This case carries a hydraulic pump on an engine pad to SAE J744 B (pilot 101.6 x 9.5 mm, two bolts at 146 mm), and 1,500 are needed a year. Measured from the flange face along the shaft, it seats a 35 x 6 mm shaft seal against a shoulder at 3.1 mm, held by a circlip from the flange side, a 47 mm bearing cup at 6.5 mm, two 76 mm swashplate shells at 58.5 mm (axis 3 mm above the shaft, shells 34 mm to either side, stops at 0 and 17.5°), and a port cover at 132 mm with four M10 screws on 104 x 90 mm and an O-ring on a 109 mm circle; an 84 mm barrel turns inside. Above the shaft it takes a spring post at 40 mm, a control valve on a face at 64 mm, and a 20 mm control piston at 22° to the shaft under an M24 plug, with oil at 270 bar, while the swashplate pushes toward the flange with 22 kN and the case drains through a 3/4-16 UNF port.

The case needs a closed room with saddles, stops and a sloping pressure bore, and 1,500 a year pays for a pattern. I sand-cast it in ductile iron with one core, open at the cover end, so that bearing seat, saddles and stops are machined from there.

The room is 108 mm across at its widest, which leaves 8 mm of wall at the sides. Its mouth narrows to 103 mm: the O-ring groove starts at radius 53 mm, and a mouth of 54 mm radius would break into it.

The control piston's bore runs in a boss 36 mm wide. The weakest place is round the M24 thread, with 6 mm of wall: 27 MPa x 12 / 6 = 54 MPa mean hoop stress.

Saddles and stops rise from the floor as cast posts with stock on their ends. The valve's ducts are straight drillings from its face, the joint face, the side and the control bore; the one from the side is closed by an expander.

The part in CadQuery (millimetres):

```python
"""Housing."""

import math
import cadquery as cq

X, Y, Z = cq.Vector(1, 0, 0), cq.Vector(0, 1, 0), cq.Vector(0, 0, 1)
STOCK, DRAFT = 2.5, 2  # the casting is parted in the upright plane through the shaft's axis
POINT = 140  # drill point
LEAD_IN = 0.8
PILOT_D, PILOT_H, RECESS_D, RECESS_Z = 101.6, 9.5, 85, -7.5
SLOT_PITCH, SLOT_W, SLOT_SEAT = 146, 14.3, (28, 11)  # the seats take a 1/2 inch washer
EAR_X, EAR_Y, EAR_T, FLANGE_Y, FLAT_X = 86, 15, 12, 63, (28, 34)
BLEED_AT, BLEED_SEAT, BLEED_TAP = (25, 25), (20, -4), (12.5, 16.5, 14, 13.5)
HALF_W, HALF_H, SIDE_Y, WAIST_X, CREASE_Z, JOINT_Z = 62, 65.5, 36, 58, 45, 132
CORNER_X, CORNER_Y, CROWN, LUGS = 47, 49.5, 0.025, ((90, 0.85), (104, 0.975), (114, 1))
BOLTS = [(x, y) for x in (52, -52) for y in (45, -45)]
BOLT_TAP = (8.5, 22, 10, 19)
DOWELS = [(56, -27), (-56, 22)]  # the cover fits one way only
DOWEL = (3.8, 11, 3.98, 10)
FLOOR_Z, CASE_R, MOUTH_R, ALCOVE_R = 17, 54, 51.5, 12.5
RING_R, RING_GROOVE = 54.5, (3, 1.5)  # case O-ring 107 x 2
PORT_RECESS = (8, 1.15)  # O-rings 5 x 1.5
PAD_Y, PAD_X, PAD_Z, PAD_CORNER = 64, (18.5, 63), (72, 82), 10
SLOPE, BOSS_TOP, BOSS_HALF = 22, 19, 18
BOSS = cq.Plane(cq.Location((0, 81.5, 122), (1, 0, 0), -SLOPE))  # mouth of the control bore, z outward
BOSS_SEAT, BOSS_TAP, SERVO_D, SERVO_BORE = 35, (22.5, 19.5, 24, 17), 20, 50
DRAIN_TURN = 45
DRAIN_SEAT = (30, 2.5)
DRAIN_TAP = (17.5, 20, 19.05, 15)
DRAIN_CONE = dict(d=20.65, angle=15, depth=3.2)  # takes the O-ring of plug or fitting
DRAINS = [
    cq.Plane(cq.Location((0, 0, 0), (0, 0, 1), DRAIN_TURN + turn) * cq.Location((0, 70.5, 86), (1, 0, 0), -90))
    for turn in (0, 180)
]  # the lower one is plugged
RATING_PLATE, PLATE_PAD = (40, 26, 0.5), cq.Plane(cq.Vector(-HALF_W - 1.5, 0, 88), Z, -X)
FRONT_BEARING = dict(bore=25, outside=47, width=15, cone=15, cup=11.5, roller=5.2, rollers=19, angle=15.996, lean=13.995, apex=-65.17, reach=74.429)  # 32005
FRONT_SEAT_Z = 6.5
FRONT_SEAT_D = FRONT_BEARING["outside"] - 0.03
CLIP_BORE = 35
CLIP_GROOVE = 37
CLIP_SLOT = 1.6
CLIP_Z = RECESS_Z + 3
SEAL_Z, SEAL_W, SEAL_SHOULDER = CLIP_Z + CLIP_SLOT, 6, 32
PULLER_D, PULLER_Z = 41, FRONT_SEAT_Z - 2  # room for the cage, and for a puller behind the cup
SWASH = 17.5
PIVOT_Z = 58
CRADLE = cq.Plane(cq.Location((0, 0, PIVOT_Z), (1, 0, 0), SWASH))
CRADLE_BACK = -24
OFFSET = 3  # of the swash axis above the shaft: the pistons' thrust returns the cradle to stroke against its friction
SWASH_AXIS = cq.Vector(0, OFFSET, PIVOT_Z + OFFSET * math.tan(math.radians(SWASH / 2)))
JOURNAL_AXIS = CRADLE.toLocalCoords(SWASH_AXIS)
JOURNAL_R = 36
SHELL_T = 2
SHELL_X = 34
SADDLE_L, SADDLE_W, SADDLE_H, SHELL_PIN_Z = 54, 12, 12.5, SWASH_AXIS.z - JOURNAL_R - 10.4
STOPS, STOP_Z = [(18.5, 35), (-18.5, 35)], SWASH_AXIS.z - JOURNAL_AXIS.z + CRADLE_BACK
FULL_STOP = (0, -31)
BIAS_Y = 40
BIAS_FLOOR = 7
BIAS_SPOT = (21, 2)
POST_HOLE = (7.97, 10)
VALVE_X = 41
SCREWS, SCREW_TAP = [(x, z) for x in (15.5, -15.5) for z in (89, 123)], (5, 13, 6, 11)
TANK_Z, SERVO_Z, FEED_Z = 97, 106, 124  # the valve's ducts to the case, to the control piston and from the outlet
DUCT_D = 4
PORT_D = 3
FEED_Y, FEED_DEPTH = 46, 10.5
CROSS_Y, CROSS_END, CROSS_MOUTH, EXPANDER = 56.5, 12, 7, (5, 9)
PAD_DUCT_D, PAD_DUCTS = 3.5, ((TANK_Z, 38), (SERVO_Z, PAD_Y - CROSS_Y), (FEED_Z, PAD_Y - FEED_Y))


def turned(outline, at=cq.Location()):
    body = cq.Workplane("XZ").polyline(outline).close().revolve(360, (0, 0, 0), (0, 1, 0))
    return cq.Workplane(obj=body.val().moved(at))


def drilled(at, along, d, depth, thread=0, thread_depth=0, flat=False):
    tip = 0 if flat else d / 2 / math.tan(math.radians(POINT / 2))
    mouth = [(thread / 2, 0), (thread / 2, thread_depth), (d / 2, thread_depth)] if thread else [(d / 2, 0)]
    return turned([(0, 0), *mouth, (d / 2, depth), (0, depth + tip)], cq.Plane(cq.Vector(at), normal=along).location)


def lead_in(at, along, d, size):
    return turned([(0, 0), (d / 2 + size, 0), (d / 2 - size, 2 * size), (0, 2 * size)], cq.Plane(cq.Vector(at), normal=along).location)


def rounded(corners):
    """A face from corners (x, y) or (x, y, radius)."""
    face = cq.Sketch().polygon([c[:2] for c in corners + corners[:1]])
    for x, y, r in (c for c in corners if len(c) == 3):
        face = face.reset().vertices(cq.selectors.NearestToPointSelector((x, y, 0))).fillet(r)
    return face.reset()


def mirrored(half):
    return half + [(-c[0], *c[1:]) for c in reversed(half) if c[0]]


def quartered(quarter):
    return mirrored([(c[0], -c[1], *c[2:]) for c in reversed(quarter)] + quarter)


def raised(face, z):
    return face.moved(cq.Location((0, 0, z)))


def drafted_ends(front, back, half_width):
    """The slab between two cast end faces, which rise toward the parting."""
    rise = half_width * math.tan(math.radians(DRAFT))
    outline = mirrored([(0, front - rise), (2 * half_width, front + rise), (2 * half_width, back - rise), (0, back + rise)])
    return cq.Workplane("XZ").polyline(outline).close().extrude(100, both=True)


JOINT_OUTLINE = quartered([(HALF_W, CORNER_Y, 6), (CORNER_X, HALF_H - CROWN * CORNER_X, 6), (0, HALF_H)])
SERVO_DUCT = BOSS.toWorldCoords((-5, 6.5, 0)), cq.Vector(CROSS_END, CROSS_Y, SERVO_Z)


def housing_casting():
    """The outside as cast, with stock on flange, joint face, pad and boss."""
    rear, top = JOINT_Z + STOCK, PAD_Y + STOCK
    flange = rounded(quartered([(EAR_X, EAR_Y, 6), (FLAT_X[0], FLANGE_Y, 10), (0, FLANGE_Y + CROWN * FLAT_X[0])]))
    belly = rounded(quartered([(EAR_X, SIDE_Y + HALF_W - EAR_X, 6), (FLAT_X[1], HALF_H - CROWN * FLAT_X[1], 14), (0, HALF_H)]))
    plan = mirrored([(0, -STOCK - 2), (EAR_X + 1, -STOCK), (EAR_X + 1, EAR_T), (WAIST_X, EAR_T + 0.6, 4), (HALF_W, CREASE_Z), (HALF_W, rear + 3)])
    ridge = rounded(mirrored([(BOSS_HALF, -24), (BOSS_HALF, 6, 14), (9, BOSS_TOP - 0.3, 5), (0, BOSS_TOP, 60)]))

    # boss of the control piston, blended into the top
    boss = (
        cq.Workplane(BOSS)
        .placeSketch(ridge)
        .extrude(-112)
        .union(cq.Workplane("XY").box(56, 55, rear - 14, centered=(True, False, False)).translate((0, HALF_H - 1.2 - 55, 14)))
    )
    boss = boss.edges(cq.selectors.BoxSelector((-BOSS_HALF - 2, HALF_H - 1.3, 20), (BOSS_HALF + 2, HALF_H - 1.1, 120))).fillet(5)
    boss = boss.union(turned([(0, 0), (BOSS_HALF - 1, 0), (BOSS_HALF - 3, STOCK), (0, STOCK + 1)], BOSS.location))
    boss = boss.intersect(cq.Workplane("XZ").polyline(mirrored([(6, 19), (25, 50), (25, rear)])).close().extrude(120, both=True))

    casting = (
        cq.Workplane("XY")
        .placeSketch(raised(flange, -2 * STOCK), raised(belly, CREASE_Z), raised(belly, rear + 2))
        .loft(ruled=True)
        .intersect(cq.Workplane("XZ").placeSketch(rounded(plan)).extrude(2 * HALF_H, both=True))
    )
    casting = casting.edges().filter(lambda e: abs(abs(e.Center().x) - HALF_W) < 0.01 and e.BoundingBox().zlen > 50).fillet(2.5)
    lugs = [raised(rounded([tuple(size * v for v in c) for c in JOINT_OUTLINE]), z) for z, size in (*LUGS, (rear + 2, 1))]
    casting = casting.union(cq.Workplane("XY").placeSketch(*lugs).loft(ruled=True))
    casting = casting.union(boss)
    casting = casting.union(cq.Workplane("XY").circle(PILOT_D / 2 + STOCK).extrude(-2 * PILOT_H))

    # control pad, drain bosses and the pad of the rating plate
    pad = [
        raised(rounded([(low, front - 2), (PAD_Y - 3 + rise, front, 2), (PAD_Y - 1.5 + rise, PAD_Z[1] - 1), (top + rise, PAD_Z[1] + 3), (top + rise, rear + 2), (low, rear + 2)]), x)
        for x, low, front, rise in ((0, 16, PAD_Z[0] - 1.2, 1.4), (HALF_W - 1.5, 16, PAD_Z[0], 0), (PAD_X[1], 20, PAD_Z[1] - 2, -0.1))
    ]
    casting = casting.union(cq.Workplane("YZ").placeSketch(*pad).loft(ruled=True))
    # the pad's front edge on the sloping side
    casting = casting.edges(cq.selectors.NearestToPointSelector((50, 48.5, PAD_Z[0] - 1))).fillet(4)
    for drain in DRAINS:
        casting = casting.union(turned([(0, -3), (20, -3), (16.5, 0), (0, 0)], drain.location))
    plate = cq.Sketch().rect(RATING_PLATE[0] + 14, RATING_PLATE[1] + 14).vertices().fillet(7).reset()
    casting = casting.union(cq.Workplane(PLATE_PAD).workplane(offset=-2).placeSketch(plate).extrude(2, taper=45))
    return casting.intersect(drafted_ends(0.5 - PILOT_H - STOCK, rear - 0.5, HALF_W))


def housing_room():
    """The cored room, with saddles and stops as machined."""
    room = (
        cq.Workplane("XZ")
        .moveTo(0, FLOOR_Z)
        .lineTo(MOUTH_R - 3, FLOOR_Z)
        .tangentArcPoint((3, 3))
        .lineTo(CASE_R, CREASE_Z)
        .lineTo(CASE_R, 66)
        .lineTo(MOUTH_R, 80)
        .lineTo(MOUTH_R, JOINT_Z + 30)
        .lineTo(0, JOINT_Z + 30)
        .close()
        .revolve(360, (0, 0, 0), (0, 1, 0))
    )
    # the cradle's saddles and stops
    full_stop = turned([(0, 0), (6, 0), (4.5, SADDLE_H), (0, SADDLE_H)], cq.Location((*FULL_STOP, FLOOR_Z)))
    full_stop = full_stop.cut(cq.Workplane(CRADLE).workplane(offset=CRADLE_BACK).rect(200, 200).extrude(50))
    saddles = (
        cq.Workplane("XY", origin=(0, OFFSET, FLOOR_Z))
        .pushPoints([(SHELL_X, 0), (-SHELL_X, 0)])
        .rect(SADDLE_W, SADDLE_L)
        .extrude(SADDLE_H)
        .cut(cq.Workplane("YZ", origin=(-CASE_R, SWASH_AXIS.y, SWASH_AXIS.z)).circle(JOURNAL_R + SHELL_T).extrude(2 * CASE_R))
    )
    room = room.cut(full_stop).cut(saddles)
    for x, y in STOPS:
        height = STOP_Z - FLOOR_Z
        room = room.cut(turned([(0, 0), (6, 0), (4.5, height), (0, height)], cq.Location((x, y, FLOOR_Z))))
    # pockets for the bias spring, and for the cradle's arm and the rod
    room = room.union(turned([(0, 0), (ALCOVE_R - 0.5, 0), (ALCOVE_R + 1, 40), (0, 40)], cq.Location((0, BIAS_Y, BIAS_FLOOR + BIAS_SPOT[1]))))
    return room.union(
        cq.Workplane(BOSS).workplane(offset=-SERVO_BORE).center(0, -8).slot2D(16 + 2 * ALCOVE_R, 2 * ALCOVE_R, 90).extrude(-52)
    )


FLOOR_HOLES = [*[((x, OFFSET, SHELL_PIN_Z + DOWEL[3]), *DOWEL[2:]) for x in (SHELL_X, -SHELL_X)], ((0, BIAS_Y, BIAS_FLOOR), *POST_HOLE)]
PILOT = [(PILOT_D / 2 - 1.5, -PILOT_H), (PILOT_D / 2 - 0.01, 1.5 - PILOT_H), (PILOT_D / 2 - 0.01, 0)]
RECESS = [(RECESS_D / 2, -PILOT_H), (RECESS_D / 2 - 1, RECESS_Z), (CLIP_BORE / 2 + 0.5, RECESS_Z), (CLIP_BORE / 2, RECESS_Z + 0.8)]
SEAL_STOP = [(CLIP_BORE / 2, SEAL_Z + SEAL_W), (SEAL_SHOULDER / 2, SEAL_Z + SEAL_W)]

casting, room = housing_casting(), housing_room()
seal, cup = CLIP_BORE / 2, FRONT_SEAT_D / 2
housing = casting.cut(room).cut(cq.Workplane("XY", origin=(0, 0, JOINT_Z)).rect(300, 300).extrude(20))

# flange face, pilot, recess, seal bore and bearing seat
housing = housing.cut(
    turned([(0, -20), (100, -20), (100, 0), *PILOT[::-1], *RECESS, (seal, CLIP_Z), (CLIP_GROOVE / 2, CLIP_Z), (CLIP_GROOVE / 2, CLIP_Z + CLIP_SLOT),
            (seal, CLIP_Z + CLIP_SLOT), *SEAL_STOP, (SEAL_SHOULDER / 2, PULLER_Z), (PULLER_D / 2, PULLER_Z), (PULLER_D / 2, FRONT_SEAT_Z),
            (cup, FRONT_SEAT_Z), (cup, FLOOR_Z + 1), (0, FLOOR_Z + 1)])
)
housing = housing.cut(lead_in((0, 0, FLOOR_Z), -Z, FRONT_SEAT_D, LEAD_IN))
for width, z in ((SLOT_W, 0), SLOT_SEAT):  # slots, and seats for the bolts' heads behind them
    housing = housing.cut(
        cq.Workplane("XY", origin=(0, 0, z))
        .pushPoints([(EAR_X, 0), (-EAR_X, 0)])
        .slot2D(2 * EAR_X - SLOT_PITCH + width, width)
        .extrude(EAR_T + 5 - z)
    )

# air bleed behind the plug in the pilot
housing = housing.cut(drilled((*BLEED_AT, BLEED_SEAT[1]), -Z, BLEED_SEAT[0], 6))
housing = housing.cut(drilled((*BLEED_AT, BLEED_SEAT[1]), Z, *BLEED_TAP))
housing = housing.cut(drilled((*BLEED_AT, 0), Z, DUCT_D, FLOOR_Z + 1))
housing = housing.cut(drilled((0, BIAS_Y, BIAS_FLOOR), Z, *BIAS_SPOT, flat=True))
for at, d, depth in FLOOR_HOLES:  # the pins are pressed home
    housing = housing.cut(drilled(at, -Z, d, depth))

# joint face
housing = housing.cut(
    cq.Workplane("XY", origin=(0, 0, JOINT_Z - RING_GROOVE[1]))
    .circle(RING_R + RING_GROOVE[0] / 2)
    .circle(RING_R - RING_GROOVE[0] / 2)
    .extrude(5)
)
for at in BOLTS:
    housing = housing.cut(drilled((*at, JOINT_Z), -Z, *BOLT_TAP))
for at in DOWELS:
    housing = housing.cut(drilled((*at, JOINT_Z), -Z, *DOWEL))
housing = housing.cut(drilled((VALVE_X, FEED_Y, JOINT_Z), -Z, *PORT_RECESS, flat=True))
housing = housing.cut(drilled((VALVE_X, FEED_Y, JOINT_Z), -Z, DUCT_D, FEED_DEPTH))

# control pad and its ducts
housing = housing.cut(
    cq.Workplane("XY").box(80, 20, 80, centered=False).edges("|Y").fillet(PAD_CORNER).translate((PAD_X[0], PAD_Y, PAD_Z[0]))
)
for x, z in SCREWS:
    housing = housing.cut(drilled((VALVE_X + x, PAD_Y, z), -Y, *SCREW_TAP))
for z, depth in PAD_DUCTS:
    housing = housing.cut(drilled((VALVE_X, PAD_Y, z), -Y, PAD_DUCT_D, depth))
housing = housing.cut(drilled((PAD_X[1], CROSS_Y, SERVO_Z), -X, DUCT_D, PAD_X[1] - CROSS_END + 2, *EXPANDER))
housing = housing.cut(lead_in((PAD_X[1], CROSS_Y, SERVO_Z), -X, EXPANDER[0], (CROSS_MOUTH - EXPANDER[0]) / 2))
start, end = SERVO_DUCT
housing = housing.cut(drilled(start, end - start, PORT_D, (end - start).Length))

# control bore and drains
housing = housing.cut(cq.Workplane(BOSS).circle(BOSS_SEAT / 2).extrude(15))
housing = housing.cut(cq.Workplane(BOSS).circle(SERVO_D / 2).extrude(-SERVO_BORE - 4))
housing = housing.cut(drilled(BOSS.origin, -BOSS.zDir, *BOSS_TAP, flat=True))
cone_r, cone_depth = DRAIN_CONE["d"] / 2, DRAIN_CONE["depth"]
cone_end = cone_r - cone_depth * math.tan(math.radians(DRAIN_CONE["angle"]))
for drain in DRAINS:
    seat = drain.toWorldCoords((0, 0, -DRAIN_SEAT[1]))
    housing = housing.cut(drilled(drain.toWorldCoords((0, 0, 10)), -drain.zDir, DRAIN_SEAT[0], DRAIN_SEAT[1] + 10, flat=True))
    housing = housing.cut(drilled(seat, -drain.zDir, *DRAIN_TAP))
    housing = housing.cut(
        turned([(0, 0), (cone_r, 0), (cone_end, cone_depth), (0, cone_depth)], cq.Plane(seat, normal=-drain.zDir).location)
    )

result = housing
```
